- Floor and side walls of a slide-in battery for an electric aircraft; 240 a year.
- Datum: battery centre on the tray it slides over; x points outward, mm.
- Inside: cell block 176 × 189 × 157 high, centred at x −13, on a 1 mm heat pad, with about 7 of squeezed foam at each side. Nothing sharp may face the cells.
- End walls 202 wide, outer faces at x ±109, joined tight.
- Guide rails leave 205 between them in y.
- Inner stops: pins Ø10 at (−120, ±45), with heads 1.4 above the tray that hold the battery down.
- Outer lock: M5 thumb screws into the tray at (121, ±80).
- A lid with 8 mm foam closes the top; the ceiling is 189 up.
- The tray is open under the cells for cooling air.
- Complete battery 10.6 kg; 3 g in any direction, about 310 N.
- Splashing water.

One sheet bent to a U gives floor and both sides with no seam under the cells. I use 1 mm 5052-H32, which folds to a 1 mm inside radius and welds to the end walls. It is anodised after welding. One millimetre also fits under the stop heads with 0.4 mm to spare.

Outside width is 204 mm, leaving 0.5 mm to each rail. The 202 mm inside holds cells and squeezed foam with no screw or rib along the sides. The walls are 158 mm high, so the cells stand just proud and the lid's foam presses them down.

The floor does the fixing. At the inner end it runs out as a 130 mm wide tongue with two V-notches that centre on the stop pins. At the outer end it forms a lug with two 6.6 mm holes for the thumb screws. The floor over the tray's opening passes the cells' heat to the air.

CAD program (CadQuery, mm):

```python
"""Pack case. Floor and both sides. With its two ends it is welded to a tight tub, smooth wherever the cells lie."""

import cadquery as cq

CLEAR = {3: 3.4, 4: 4.5, 5: 5.5, 6: 6.6, 8: 9.0}
TRAY_TAB_W = 20
PACK_L = 218
PACK_W = 204
PACK_H = 165
PACK_T = 1
PACK_X = 120
TONGUE_W, NOTCH_Y, LOCK_X, LOCK_Y = 130, 45, PACK_L / 2 + 12, 80
STOP_NECK_D = 10
PAD_T = 8
TUB_H = PACK_H - PACK_T - 0.75 * PAD_T          # the rim squeezes the cover's foam by a quarter


def pair(x=0, y=0, about=(0, 0)):
    return [(about[0] + s * x, about[1] + s * y) for s in (1, -1)]


def channel(length, width, leg, t):
    """A sheet bent to a U, with an inside radius of one thickness."""
    inside = (
        cq.Workplane("XY", origin=(0, 0, t))
        .box(length, width - 2 * t, leg - t, centered=(True, True, False))
        .edges("|X and <Z")
        .fillet(t)
    )
    return (
        cq.Workplane("XY")
        .box(length, width, leg, centered=(True, True, False))
        .edges("|X and <Z")
        .fillet(2 * t)
        .cut(inside)
    )


def pack_floor():
    """A tongue toward the stops at -x, and a lug for the lock screws at +x."""
    notch = STOP_NECK_D + 0.2
    tongue_l = PACK_X - 0.5
    lug_l = LOCK_X + TRAY_TAB_W / 2
    tongue = (
        cq.Workplane("XY")
        .center(-tongue_l / 2, 0)
        .rect(tongue_l, TONGUE_W)
        .extrude(PACK_T)
        .edges("|Z")
        .fillet(4)
    )
    lug = (
        cq.Workplane("XY")
        .center(lug_l / 2, 0)
        .rect(lug_l, 2 * LOCK_Y + TRAY_TAB_W)
        .extrude(PACK_T)
        .edges("|Z")
        .fillet(4)
    )
    return (
        cq.Workplane("XY")
        .rect(PACK_L, PACK_W - 4 * PACK_T)
        .extrude(PACK_T)
        .union(tongue)
        .union(lug)
        .pushPoints(pair(y=NOTCH_Y, about=(-PACK_X, 0)))
        .polygon(4, notch * 2 ** 0.5)
        .cutThruAll()
        .pushPoints(pair(y=LOCK_Y, about=(LOCK_X, 0)))
        .circle(CLEAR[6] / 2)
        .cutThruAll()
    )


result = channel(PACK_L, PACK_W, TUB_H, PACK_T).union(pack_floor())
```
